- Job: frames a lit panel on a serving robot's chest, and blends it into the curved body.
- Datum: centre of the panel's back face, which stands upright.
- On that face lie a lens of 218 × 88 and a rim of 229 × 97 round it, both with round ends.
- Behind the lens goes a lamp board, 196 × 66 × 1.6, with corners of radius 30 and screws at x ±70. The light should look even.
- The body's skin lies 30 behind the datum at the centre, 62 at 50 above, and 15 at 50 below. Its full surface is given, and the part is glued to it. A 20 mm lead hole is at the centre.
- A sensor's bezel begins 99 below the centre; keep clear.
- Guests touch it, and it is wiped wet. 150 a year.

The back edge must follow a doubly curved skin, and the front must be flat. Powder printing in PA12 gives both in one piece without a tool; it is then filled, sanded and painted.

The flat front is 233 × 101, which leaves 2 mm round the rim. A pocket of 210 × 80 in it lets the lens rest on a 4 mm ledge. The pocket is 9 deep, so the light has 7.4 between board and lens to spread. Two 6 mm posts under its floor take thread-forming screws, and a 13 mm hole passes the plug.

From the front the flank widens toward the body, slightly hollow, so that it runs out into the skin. A knife edge there would not print soundly, so a chamfer cuts it back to a land of about 1. Walls are 2 mm, or about 2.7 in the sloping flank, and the back is open, which saves powder and leaves room for the lead.

CAD program (build123d, mm):

```python
"""Chest surround, drawn in its place on the robot: x across, -y to the front, z up from the floor.
The brief's datum is at (0, -243, 1002)."""

import functools
import math
from bisect import bisect
from itertools import accumulate
from build123d import *

DOWN = (Align.CENTER, Align.CENTER, Align.MAX)
CUT = Mode.SUBTRACT


def sin(angle):
    return math.sin(math.radians(angle))


def cos(angle):
    return math.cos(math.radians(angle))


def tan(angle):
    return math.tan(math.radians(angle))


TRIM_WALL = 2
PILOT = 2.3  # for 2.9 thread-forming screws
RING_HALF_W, RING_HALF_D, RING_BOTTOM, RING_MID, RING_TOP = 202, 239, 371, 720, 1118
RING_DRAFT = 1.5
RING_FULL_ACROSS, RING_FULL_DEEP, RING_FULL_TOP, RING_FULL_BOTTOM = 8.5, 2.3, 4.4, 3.75  # 2 is an ellipse, more is squarer
RING_TUCK_DEEP, RING_TUCK_TOP, RING_TUCK_BOTTOM = 0.48, 0.3, 0.08  # how far the oval draws in toward the sides
RING_STATIONS = (0.3, 0.8, 2, 4, 7.5, 12, 18, 26, 37, 51, 69, 92, 122, 160)  # sections, from the side inward
CHEST_Z = 1002
CHEST_Y = -243
LENS = (218, 88)
SURROUND_FRONT, SURROUND_BACK, SURROUND_DEPTH, SURROUND_DROP, SURROUND_TILT, SURROUND_HOLLOW = (233, 101), (318, 190), 60, 9, 30, 2
SURROUND_RUN_OUT = 2  # taken off the flank's feather edge, which leaves a land of 1
LAMP_RECESS = 9
LAMP_PLUG_HOLE = 13
CHEST_BOARD_HOLES = [(-70, 0), (70, 0)]
CHEST_FACE = Plane((0, CHEST_Y, CHEST_Z), (1, 0, 0), (0, -1, 0))


def bores(plane, points, diameter, depth, above=0):
    """Holes that go down into the part from a plane."""
    with Locations(*(plane.location * Pos(x, y, above) for x, y in points)):
        Cylinder(diameter / 2, depth + above, align=DOWN, mode=CUT)


def ring_oval(x, upper):
    """Half depth, height from the middle, and fullness of the body's oval section at x."""
    left = max(1 - abs(x / RING_HALF_W) ** RING_FULL_ACROSS, 1e-9)
    depth = RING_HALF_D * left ** RING_TUCK_DEEP
    if upper:
        return depth, (RING_TOP - RING_MID) * left ** RING_TUCK_TOP, RING_FULL_TOP
    return depth, (RING_MID - RING_BOTTOM) * left ** RING_TUCK_BOTTOM, RING_FULL_BOTTOM


def ring_point(x, turn):
    depth, height, full = ring_oval(x, turn > 0)
    y = depth * abs(cos(turn)) ** (2 / RING_FULL_DEEP)
    lean = y * tan(RING_DRAFT)
    return Vector(x * (1 - lean / RING_HALF_W), -y, RING_MID + math.copysign((height - lean) * abs(sin(turn)) ** (2 / full), turn))


def ring_level(x, y, z):
    """Below 1 inside the body's skin, above 1 outside."""
    lean = abs(y) * tan(RING_DRAFT)
    depth, height, full = ring_oval(x / (1 - lean / RING_HALF_W), z > RING_MID)
    return abs(y / depth) ** RING_FULL_DEEP + abs((z - RING_MID) / (height - lean)) ** full


def ring_normal(point):
    return Vector(*(ring_level(*(point + d)) - ring_level(*(point - d)) for d in ((0.01, 0, 0), (0, 0.01, 0), (0, 0, 0.01)))).normalized()


@functools.cache
def ring_half(wall=0.0):
    """The front half of the body as one smooth solid, drawn in by wall."""
    xs = [s - RING_HALF_W for s in RING_STATIONS]
    xs += [0] + [-x for x in xs[::-1]]
    sections = []
    for x in xs:
        fine = [ring_point(x, k / 10) for k in range(-900, 901)]
        run = [0, *accumulate((b - a).length for a, b in zip(fine, fine[1:]))]
        spots = [(min(bisect(run, s), len(run) - 1) - 1, s) for s in (run[-1] * k / 36 for k in range(37))]
        row = [fine[i] + (fine[i + 1] - fine[i]) * ((s - run[i]) / (run[i + 1] - run[i])) for i, s in spots]
        row = [p - (Vector(math.copysign(1, x), 0, 0) if x in (xs[0], xs[-1]) else ring_normal(p)) * wall for p in row]
        row[0], row[-1] = (Vector(p.X, 0, p.Z) for p in (row[0], row[-1]))
        sections.append(Wire([Edge.make_spline(row, parameters=list(range(37))), Edge.make_line(row[-1], row[0])]))
    return Solid.make_loft(sections)


def surround_body(wall):
    """Its flank is a little hollow, and so runs out into the body."""
    with BuildPart() as part:
        for share, hollow in ((0, 0), (0.5, SURROUND_HOLLOW), (1, 0)):
            plane = Plane((0, CHEST_Y + share * SURROUND_DEPTH, CHEST_Z - share * SURROUND_DROP), (1, 0, 0), (0, -cos(share * SURROUND_TILT), sin(share * SURROUND_TILT)))
            with BuildSketch(plane.offset(-wall)):
                SlotOverall(*(front + share * (back - front) - 2 * (wall + hollow) for front, back in zip(SURROUND_FRONT, SURROUND_BACK)))
        loft()
        with BuildSketch(CHEST_FACE.offset(1)):
            SlotOverall(LENS[0] - 8 + 2 * wall, LENS[1] - 8 + 2 * wall)
        extrude(amount=-LAMP_RECESS - 1 - wall, mode=CUT)
    return part.part


tray = CHEST_FACE.offset(-LAMP_RECESS)
with BuildPart() as part:
    add(surround_body(0))
    add(surround_body(TRIM_WALL), mode=CUT)
    with Locations(*(tray.location * Pos(x, y, -1) for x, y in CHEST_BOARD_HOLES)):
        Cylinder(3, 7, align=DOWN)
    bores(tray, CHEST_BOARD_HOLES, PILOT, 9)
    bores(tray, [(0, 0)], LAMP_PLUG_HOLE, 4)
    add(ring_half(-0.1), mode=CUT)  # the body's skin, with 0.1 for the glue
    seat, = (face for face in part.faces().filter_by(GeomType.BSPLINE) if face.inner_wires())
    chamfer(seat.outer_wire().edges(), SURROUND_RUN_OUT)

result = part.part
```
